- Moving half of the hinge under a drone's antenna mast. It stands upright in flight and folds 90 degrees to the rear, by hand.
- Datum: the hinge axis, a crosswise M3 bolt.
- It turns in a fork with a slot 9.6 mm wide, between two rubber washers 14 mm across that are 0.8 mm thick when squeezed. The fork's floor lies 7.1 mm below the datum.
- It must stop on that floor when upright and when folded, and must not fold forward.
- A 5 mm round rod, which carries the antenna, stands in its top for good.
- A hand pushes with 6 N, 130 mm above the hinge.
- Rain and mist.
- 500 a year.

The slot less two squeezed washers leaves 8 mm, so that is the thickness. The block is 14 mm wide, as wide as the washers, so they bear on their full face.

The heel does the stopping. It reaches 7 mm below the bolt, 0.1 mm off the floor. The front corner is square and strikes the floor if the mast is pushed forward. The rear corner is rounded to 7 mm, so it rolls past as the mast folds back, until the flat rear side meets the floor at 90 degrees. That 0.1 mm gap alone lets the mast lean by less than 1 degree.

The rod is glued in a 5.1 mm bore, 12 mm deep, with 1.45 mm of wall at the thin sides. The bolt hole is 3.1 mm. At 500 a year I mill it from 6061 bar, as the outline and two crossing holes need no special tool.

The model, in build123d:

```python
"""Mast knuckle."""

from build123d import *

KNUCKLE_T = 8
KNUCKLE_W = 14
KNUCKLE_H = 30
KNUCKLE_EYE = 3.1
ROD_SEAT, ROD_BORE = 12, 5.1
ROD_Z = KNUCKLE_H - KNUCKLE_W / 2 - ROD_SEAT  # above the pivot
BASE = (Align.CENTER, Align.CENTER, Align.MIN)


def knuckle_outline():
    """The square heel stops the mast upright, the round one lets it fold back."""
    w = KNUCKLE_W / 2
    with BuildSketch() as outline:
        with Locations((0, KNUCKLE_H / 2 - w)):
            Rectangle(KNUCKLE_W, KNUCKLE_H)
        fillet(outline.vertices().sort_by_distance((w, -w))[0], w)
    return outline.sketch


with BuildPart() as knuckle:
    extrude(Plane.YZ * knuckle_outline(), amount=KNUCKLE_T / 2, both=True)
    Cylinder(KNUCKLE_EYE / 2, 2 * KNUCKLE_T, rotation=(0, 90, 0), mode=Mode.SUBTRACT)
    with Locations((0, 0, ROD_Z)):
        Cylinder(ROD_BORE / 2, ROD_SEAT, align=BASE, mode=Mode.SUBTRACT)

result = knuckle.part
```
